We need a blank for the name and rating label of a vacuum pump that stands on the floor or hangs from its chamber, to be read by someone in front of it. It goes on the outside of a smooth, upright stainless steel barrel of 196 mm diameter, where the free band runs from 8 mm above the casing's bottom flange, the top of the screw heads, to 95.5 mm, where the barrel's edge is chamfered. The pump stands in a workshop or laboratory, its inlet just above is baked at 100 °C, and 400 labels are used a year.

Reading from the front limits the width more than the barrel does. I let the label cover 110° of the barrel, which is π × 196 × 110 / 360 = 188 mm of film. Its ends then lie 55° to each side, still in view. It is 78 mm high, and the free band is 87.5 mm, so 9.5 mm remains for placing it by hand clear of the screw heads and the chamfer.

The material is polyester film, because it keeps its shape at 100 °C, where vinyl would soften. At 0.25 mm thick it bends round the barrel with a strain of only 0.25 / 196 = 0.13%, so it needs no forming and the adhesive has little to hold down. The outline is a plain rectangle cut by laser, which saves a cutting die for 400 pieces a year.

The part in build123d (millimetres):

```python
"""Label, bent as on the barrel; z = 0 is its lower edge, which sits 13 mm above the casing's bottom flange."""

from build123d import *

CASING_D = 196
LABEL_ARC = 110
LABEL_H = 78
LABEL_T = 0.25


def section(*corners):
    """Half section through corners (diameter, z); a third number is a chamfer or, if negative, a radius."""
    with BuildSketch(Plane.XZ) as sketch:
        Polygon(*[(d / 2, z) for d, z, *_ in corners], align=None)
        for d, z, size in (corner for corner in corners if len(corner) == 3):
            (chamfer if size > 0 else fillet)(sketch.vertices().sort_by_distance((d / 2, z, 0))[0], abs(size))
    return sketch.sketch


def ring(d0, d1, z0, z1):
    bore, outside = sorted((d0, d1))
    return section((bore, z0), (outside, z0), (outside, z1), (bore, z1))


with BuildPart() as label:
    revolve(ring(CASING_D + 2 * LABEL_T, CASING_D, 0, LABEL_H), revolution_arc=LABEL_ARC)

result = label.part
```
